Five servos form the core of a desktop biped's torso. This part holds them from the front; an identical one holds them from the rear. Datum: x from the midline, y behind the servo axes, z above the desk, in mm.

- Case threads M1.6: neck, face z 300, x ±7.7; shoulders, faces x ±37, z 281.3 and 296.7; hips, faces z 208.2, x ±16.3 and ±31.7. All at y −23.9 (front) or 7.7 (rear).
- Clear each output axis by 9.
- Any servo may stall at 0.70 N m.
- Rear: computer studs M2.5 at x ±24.5, z 215.5 and 273.5; battery case, M2 at x ±32.1, z 256.5, keys 5 x 1.5 at x ±22, z 234.5 and 266.5.
- Front: cover studs M2 at (±31, 274.5) and (±29.5, 241); an ultrasonic ranger's board, 20 wide and 45 high, passes at z 248.5 on the midline, and its plug, 10.2 high, at the same z, x −24.5 to −7.
- Two cable hubs: seats x ±15.3, M2 at z 273, y −25.1 and 8.9.
- A 27 mm speaker faces down between the hip cases (x ±14.2).
- 200 a year, no dedicated tooling.

One piece must serve front and rear, although the case screws lie at different distances from the axes. I put the plate's outside 5.7 mm beyond the screws in both places, so the flanges come out alike and every interface hole can be in both copies.

It is a tray of 1.2 mm 5052 sheet, laser-cut with six bends. Flanges at top, bottom and sides lie flat on the servo faces, with arcs cut for the horns. The servos themselves hold the two trays apart. Two tabs bent from the upper window take the hubs' ears; their holes lie close to the bends and are drilled afterwards.

The hip cases leave 28.4 mm between them. A tongue 27.8 mm wide fills that gap and forms half of the speaker's floor, with half of its sound hole. A bay beside the lower window lets the plug through. The key slots are 5.5 x 2 mm, so the keys drop in with 0.25 mm of play a side. They take a knock off the battery case's two screws, because those have more play, 0.35 mm a side in 2.7 mm holes. In 2.2 mm holes, like those of the other M2 screws, they would have only 0.1 mm, and bear before the keys.

The model, in CadQuery:

```python
"""Torso frame. A tray with its outside on y = 0. Its four flanges take the corner screws of the torso's five servos, and two tabs in its window the ears of the hubs."""

from math import sqrt
import cadquery as cq

T = 1.2  # covers and torso frames
BEND = 2 * T
CLEAR_M16, CLEAR_M2, CLEAR_M25 = 1.8, 2.2, 2.7
SERVO_L = 35.8
SERVO_W = 19.6
HALF = SERVO_W / 2
TAIL = SERVO_L - HALF
CASE = 11  # the faces that brackets seat on
CORNER_INSET = 2.1
SIDE_HOLE, TAIL_HOLE = HALF - CORNER_INSET, TAIL - CORNER_INSET
NOSE_HOLES = [(-SIDE_HOLE, -SIDE_HOLE), (SIDE_HOLE, -SIDE_HOLE)]
HORN = 14
HORN_ROOM = 9
ROLL_REACH = 20
KNEE_REACH = 30
LONG_REACH = 50
HOLDER_REACH = 30
SOLE_T = 4
THIGH = LONG_REACH + KNEE_REACH
SHIN = HOLDER_REACH + LONG_REACH
ANKLE_Z = SOLE_T + T + ROLL_REACH
HIP_X, HIP_Z = 24, ANKLE_Z + SHIN + THIGH
HIP_SERVO_Z = HIP_Z + ROLL_REACH + HORN
SHOULDER_SERVO_X, SHOULDER_Z = 26, 289
FRAME_HOLE = 5.7  # from the outside of the plate to the case screws
FRONT_Y, REAR_Y = -TAIL_HOLE - FRAME_HOLE, SIDE_HOLE + FRAME_HOLE
FLOOR_Z = HIP_SERVO_Z - CASE - T
FRAME_WAIST, FRAME_RIB = (30, 215), (35, 252)
UPPER_WINDOW = 33
FRAME_WINDOWS = [(24, 61, 243), (UPPER_WINDOW, 27, 280.5)]  # width, height, middle
TONGUE_W, TONGUE_GAP, SOUND_HOLE_R = 27.8, 0.4, 11
BATTERY = (57, 14, 30)
BATTERY_Z = 250.5
PAD_T = 2
PAD_SQUEEZE = 0.5
PACK_PLAY = 0.3
PACK_WALL = 1.5
POCKET = (BATTERY[0] + 2 * PACK_PLAY, BATTERY[1] + PAD_T - PAD_SQUEEZE, BATTERY[2] + 2 * PACK_PLAY)
KEY, KEY_X, KEY_PLAY = (5, 1, PACK_WALL), 22, 0.25  # four keys stand in slots of the frame, and take a knock off the two screws, which have more play
KEYS = [(x * KEY_X, BATTERY_Z + z * (POCKET[2] + PACK_WALL) / 2) for x in (-1, 1) for z in (-1, 1)]
INSERT_BOSS = 6.6
PACK_SCREWS = [(side * (POCKET[0] + INSERT_BOSS) / 2, 256.5) for side in (-1, 1)]
CHEST_SCREWS = [(x * side, z) for x, z in ((31, 274.5), (29.5, 241)) for side in (-1, 1)]
RANGER_Z = 248.5
RANGER_PLUG, RANGER_PLUG_X = (17.5, 10.2, 2.6), 24.5  # its right-angle header with the lead's housing on it
PI_W = 56
PI_HOLES = [(x, y) for x in (3.5, 61.5) for y in (3.5, 52.5)]
PI_Z = 212
STACK = [(y - PI_W / 2, PI_Z + x) for x, y in PI_HOLES]
HUB_EARS = (7.5, 38.5, 1.5)
HUB_HOLES = 34
BODY_HUB_Y = (FRONT_Y + REAR_Y) / 2
BODY_HUB_Z = 273
HUB_TAB_HOLE = BODY_HUB_Y - HUB_HOLES / 2 - FRONT_Y
X, Y, Z = cq.Vector(1, 0, 0), cq.Vector(0, 1, 0), cq.Vector(0, 0, 1)


def front(y):
    """The upright plane at y, seen from the front: its x and y are the robot's x and z."""
    return cq.Workplane("XZ", origin=(0, y, 0))


def window(width, height, x, z):
    """A rounded opening's worth of the plate, with its middle at x and z."""
    return front(T).center(x, z).rect(width, height).extrude(T).edges("|Y").fillet(2)


def flange(root, along, toward, length, t=T):
    """Section of a bend and the straight after it. The sheet's outside runs along to root and there turns toward."""
    s = sqrt(0.5)
    return (
        cq.Workplane(cq.Plane(root, along, along.cross(toward)))
        .moveTo(0, 0)
        .threePointArc((2 * t * s, 2 * t * (1 - s)), (2 * t, 2 * t))
        .lineTo(2 * t, 2 * t + length)
        .lineTo(t, 2 * t + length)
        .lineTo(t, 2 * t)
        .threePointArc((t * s, t * (2 - s)), (0, t))
        .close()
    )


tab = FRAME_HOLE + CORNER_INSET - BEND
foot_x, foot_z, wide, top = HIP_X + HALF, FLOOR_Z + BEND, SHOULDER_SERVO_X + CASE - T, SHOULDER_Z + HALF
edge = [(foot_x, foot_z), (foot_x, foot_z + BEND), FRAME_WAIST, FRAME_RIB, (wide, SHOULDER_Z - HALF), (wide, top)]
middle = (REAR_Y - FRONT_Y) / 2
seats = [cq.Plane((0, REAR_Y, SHOULDER_Z + CASE), X, Z)]
seats += [cq.Plane((side * HIP_X, REAR_Y, FLOOR_Z), X, Z) for side in (-1, 1)]
seats += [cq.Plane((side * (SHOULDER_SERVO_X + CASE + T / 2) - T / 2, REAR_Y, SHOULDER_Z), Z * -1, X) for side in (-1, 1)]

piece = (
    front(T)
    .polyline(edge + [(-x, z) for x, z in reversed(edge)])
    .close()
    .pushPoints(KEYS)
    .rect(KEY[0] + 2 * KEY_PLAY, KEY[2] + 2 * KEY_PLAY)
    .pushPoints(CHEST_SCREWS)
    .circle(CLEAR_M2 / 2)
    .pushPoints(STACK + PACK_SCREWS)  # wide for the pack's M2 screws, so that the keys bear first
    .circle(CLEAR_M25 / 2)
    .extrude(T)
)
for width, height, z in FRAME_WINDOWS:
    piece = piece.cut(window(width, height, 0, z))
# a bay that lets the ranger's plug pass
piece = piece.cut(window(RANGER_PLUG_X + 1.5, RANGER_PLUG[1] + 3, -(RANGER_PLUG_X + 1.5) / 2, RANGER_Z))

piece = piece.union(flange((0, 0, top), Z, Y, tab).extrude(HALF, both=True))
piece = piece.union(flange((0, 0, foot_z), Z * -1, Y, tab).extrude(foot_x, both=True))
for side in (-1, 1):
    piece = piece.union(flange((side * wide, 0, SHOULDER_Z), X * side, Y, tab).extrude(HALF, both=True))
    piece = piece.union(
        flange((side * UPPER_WINDOW / 2, 0, BODY_HUB_Z), X * -side, Y, tab).extrude(HUB_EARS[0] / 2, both=True)
    )
piece = piece.cut(
    cq.Workplane("YZ").center(HUB_TAB_HOLE, BODY_HUB_Z).circle(CLEAR_M2 / 2).extrude(UPPER_WINDOW / 2, both=True)
)

# half of the speaker's floor
tongue_l = middle - TONGUE_GAP / 2 - BEND - tab
floor = cq.Workplane("XY", origin=(0, 0, FLOOR_Z))
tongue = floor.center(0, BEND + tab + tongue_l / 2).rect(TONGUE_W, tongue_l).extrude(T)
sound_hole = cq.Workplane("XY", origin=(0, middle, FLOOR_Z)).circle(SOUND_HOLE_R).extrude(T)
piece = piece.union(tongue.cut(sound_hole))

for seat in seats:
    piece = piece.cut(cq.Workplane(seat).circle(HORN_ROOM).extrude(T))
    piece = piece.cut(cq.Workplane(seat).pushPoints(NOSE_HOLES).circle(CLEAR_M16 / 2).extrude(T))

result = piece
```
